- Driven belt pulley on the input shaft of a robot's shoulder reducer.
- Datum: the outer face of the shaft's bearing, measured outward.
- Shaft: Ø10, ends at 21, M4 thread in its end, key 3 × 3 × 12 from 6 to 18.
- Bearing: 10 × 26 × 8, inner ring Ø15 outside. It sits in a housing that ends at 3; a circlip there leaves Ø19 free.
- Belt: HTD 5M, 10 mm wide, from 10.5 to 20.5. The driver has 19 teeth; the ratio must lie between 1.25 and 1.28.
- The arm's cover begins at 26.
- Up to 2.5 N·m and 4,710 rpm, in a dry room.
- Yearly need: 400.

With 19 teeth on the driver, only 24 teeth fall inside the ratio limits: 24 / 19 = 1.263. The pitch radius is 19.1 mm, so the belt pulls 2.5 / 0.0191 = 131 N. Aluminium 6061-T6 is enough and keeps the inertia low. The blank is turned and the grooves are milled.

The teeth are 12 mm wide for the 10 mm belt, with a Ø42 flange on the bearing side.

The hub narrows to Ø15 for its first 4 mm. It passes the circlip and presses on the bearing's inner ring only. The keyway leaves about 0.9 mm of wall there, but that part only takes clamping force; the key itself sits further out.

The pulley ends 0.5 mm past the shaft, so a disc under the end screw clamps it.

CAD program (CadQuery, mm):

```python
"""Shoulder pulley. z runs outward along the shaft; the bearing's outer face, the brief's datum, is at z = 80."""

import math
import cadquery as cq

TEETH, PITCH, BORE = 24, 5, 10
START = 80
MAIN_BAND = (89.5, 101.5)
KEYWAY = (3, 6.4)  # DIN 6885: width, depth from the axis
ROOT, DEPTH, PITCH_LINE, CORNER = 1.6, 2.15, 0.57, 0.5  # HTD 5M: groove radius and depth, pitch line over the tips, tip radius
EDGE = 0.3


def polar(r, angle, about=(0, 0)):
    return about[0] + r * math.cos(math.radians(angle)), about[1] + r * math.sin(math.radians(angle))


def groove_outline(tip):
    """One groove: a round root, flared flanks and rounded tips, closed in the air outside the pulley."""
    aside = ROOT + CORNER + 0.05
    centre = (math.sqrt((tip - CORNER) ** 2 - aside ** 2), aside)
    root = (tip - DEPTH + ROOT, 0)
    # direction from the root's centre to where the flank leaves the root
    flank = math.degrees(
        math.atan2(centre[1] - root[1], centre[0] - root[0])
        + math.acos((ROOT + CORNER) / math.dist(root, centre))
    )
    root_end = polar(ROOT, flank, root)
    tip_start = polar(CORNER, flank - 180, centre)
    tip_middle = polar(CORNER, (flank - 190) / 2, centre)
    tip_end = polar(CORNER, -10, centre)
    mouth = polar(0.6, 80, tip_end)
    outer = (tip + 1.5, mouth[1])

    def below(point):
        return point[0], -point[1]

    return (
        cq.Workplane("XY", origin=(0, 0, MAIN_BAND[0]))
        .moveTo(*outer)
        .lineTo(*mouth)
        .lineTo(*tip_end)
        .threePointArc(tip_middle, tip_start)
        .lineTo(*root_end)
        .threePointArc((root[0] - ROOT, 0), below(root_end))
        .lineTo(*below(tip_start))
        .threePointArc(below(tip_middle), below(tip_end))
        .lineTo(*below(mouth))
        .lineTo(*below(outer))
        .close()
    )


tip_radius = round(TEETH * PITCH / math.tau - PITCH_LINE, 2)
end = MAIN_BAND[1]

# corners (radius, z) of the turned outside and the bore, with a chamfer on each outer edge
outside = [
    (7.5 - EDGE, START), (7.5, START + EDGE), (7.5, 84),
    (11 - EDGE, 84), (11, 84 + EDGE), (11, 88),
    (21 - EDGE, 88), (21, 88 + EDGE), (21, MAIN_BAND[0] - EDGE), (21 - EDGE, MAIN_BAND[0]),
    (tip_radius, MAIN_BAND[0]), (tip_radius, end - EDGE), (tip_radius - EDGE, end),
]
inside = [
    (BORE / 2 + EDGE, end), (BORE / 2, end - EDGE),
    (BORE / 2, START + EDGE), (BORE / 2 + EDGE, START),
]
piece = cq.Workplane("XZ").polyline(outside + inside).close().revolve(360, (0, 0), (0, 1))

groove = groove_outline(tip_radius).extrude(MAIN_BAND[1] - MAIN_BAND[0])
for k in range(TEETH):
    piece = piece.cut(groove.rotate((0, 0, 0), (0, 0, 1), 360 * k / TEETH))

width, depth = KEYWAY
keyway = cq.Workplane("XY", origin=(0, 0, START)).box(depth, width, end - START, centered=(False, True, False))

result = piece.cut(keyway)
```
